A diffraction grating sits on a cast arm that swings through 45.5° in a scanning instrument. Design the upright shaft that carries the arm.

Heights are from the arm's underside, upward positive:
- Arm: 6.00 mm bore from 0 to 16.5. The grating begins at 16.5, so nothing may rise above that. Arm and shaft must turn as one.
- Bearings: two sintered bushes, bore 6 mm, at -6 to 0 and -24 to -18. The arm rests on the upper one's flange.
- Side load: up to 10 N from a spring at height 12.
- The shaft must not lift by more than 1 mm.
- Free space below the lower bush reaches to -33.

Motion is slow, in dry indoor air at 10 to 40 °C, and the shaft gets no service. Yearly need: 3,000.

Fit matters here, not strength: 10 N at 12 mm above the bearing gives 120 N mm, or about 6 MPa in a 6 mm shaft. Stainless 303 turns cleanly and does not rust in the bushes. The shaft is turned at both ends in a collet, and seat and journal are then ground.

The upper 13.5 mm is 6.03 mm across, a press fit of 0.03 mm in the arm, so no screw or key is needed. It ends at height 14, below the grating. From 0.5 downward the journal is 5.96 mm and runs in both bushes with 0.04 mm of play.

A groove 5 mm across and 0.75 mm wide starts at -24.5, just under the lower bush. It takes a DIN 6799 clip, which limits lift to about 0.5 mm. The shaft ends at -28, and 0.4 mm chamfers lead it into arm and bushes.

The part in FreeCAD (millimetres):

```python
"""Spindle."""

import FreeCAD as App
import Part
from FreeCAD import Vector

BENCH_Z = 49
HUB_Z, ARM_Z = 29, BENCH_Z + 2


def pin(d, z0, z1):
    """Round boss or hole, d across, from z0 to z1."""
    return Part.makeCylinder(d / 2, abs(z1 - z0), Vector(0, 0, z0), Vector(0, 0, z1 - z0))


SPINDLE = dict(seat=6.03, journal=5.96, top=14, groove=HUB_Z - ARM_Z - 2.5, end=HUB_Z - ARM_Z - 6)

s = SPINDLE
part = pin(s["seat"], 0.5, s["top"]).fuse(pin(s["journal"], s["end"], 0.5)).removeSplitter()
ends = [e for e in part.Edges if min(abs(e.CenterOfMass.z - z) for z in (s["end"], s["top"])) < 1e-4]
part = part.makeChamfer(0.4, ends)
part = part.cut(pin(8, s["groove"], s["groove"] - 0.75).cut(pin(5, -40, 0)))  # DIN 6799 size 5

result = part
Part.show(result)
```
